Two landing tubes, 38 mm in diameter, meet end to end low on each side of the drone, with a 2 mm gap between them. A two-piece clamp joins them. The inner piece exists; this is the outer one.

Put the origin at the middle of the gap, x along the tubes, and z outward, square to the clamp's parting plane. The inner piece holds each tube out to x = ±53. It has ears with 4.5 mm holes for M4 screws at x = ±42, y = ±30; their backs lie 4.5 mm from the parting plane, and its face stands 0.3 mm short of that plane.

In a hard landing on one foot, up to 510 N passes from tube to tube. The tubes must neither slip nor rattle, and have to come apart for repair. It sits close to the ground, among stubble and mud. Plan for 16,000 a year.

I make it a half shell 106 mm long, so that it grips each tube over the same 52 mm as the inner piece. Spread over that length, 510 N bears on the tube at about 0.26 MPa, so plastic is enough. PA6-GF30 is stiff, doesn't corrode against the tubes, and is injection moulded in one pull without slides.

The wall is 4.5 mm toward the ends, where the screws squeeze, and 3 mm between, where the tubes only meet. Ears 4.2 mm thick carry the four screws at x = ±42, y = ±30.

This face, too, stops 0.3 mm short of the parting plane. The 0.6 mm left between the pieces lets the screws close the bore on the tubes before the ears can touch, which also takes up tolerance in the tubes. A low oval rim stands on the outside, over the middle.

The model, in CadQuery:

```python
"""Leg clamp."""

import cadquery as cq

DRAFT = 1
SEAM = 0.3  # the halves of a clamp stand so far off its middle, so that their screws squeeze the tube
LEG_D = 38


def slab(width, height, radius):
    return cq.Sketch().rect(width, height).vertices().fillet(radius)


LEG_CLAMP_SCREWS = [(x, y) for x in (-42, 42) for y in (-30, 30)]


def clamp_half():
    part = (
        cq.Workplane("XY")
        .polyline([(-54, 0), (-53, 23.5), (-32, 23.5), (-30, 22), (30, 22), (32, 23.5), (53, 23.5), (54, 0)])
        .close()
        .revolve(180, (0, 0, 0), (1, 0, 0))
    )
    for x, y in LEG_CLAMP_SCREWS[::2]:
        ear = cq.Workplane("XY", origin=(x, 0, 0)).placeSketch(slab(16, 12 - 2 * y, 6)).extrude(4.5, taper=2)
        part = part.union(ear)
    bore = cq.Workplane("YZ").circle(LEG_D / 2).extrude(60, both=True)
    screws = cq.Workplane("XY").pushPoints(LEG_CLAMP_SCREWS).circle(4.5 / 2).extrude(5, taper=-DRAFT)
    seam = cq.Workplane("XY").box(120, 80, 2 * SEAM)
    return part.cut(bore).cut(screws).cut(seam)


rib = (
    cq.Workplane("XY", origin=(0, 0, 19.5))
    .placeSketch(slab(60, 18, 8.5))
    .extrude(5, taper=3)
    .cut(cq.Workplane("XY", origin=(0, 0, 19.5)).placeSketch(slab(55, 13, 6)).extrude(5, taper=-3))
)

result = clamp_half().union(rib)
```
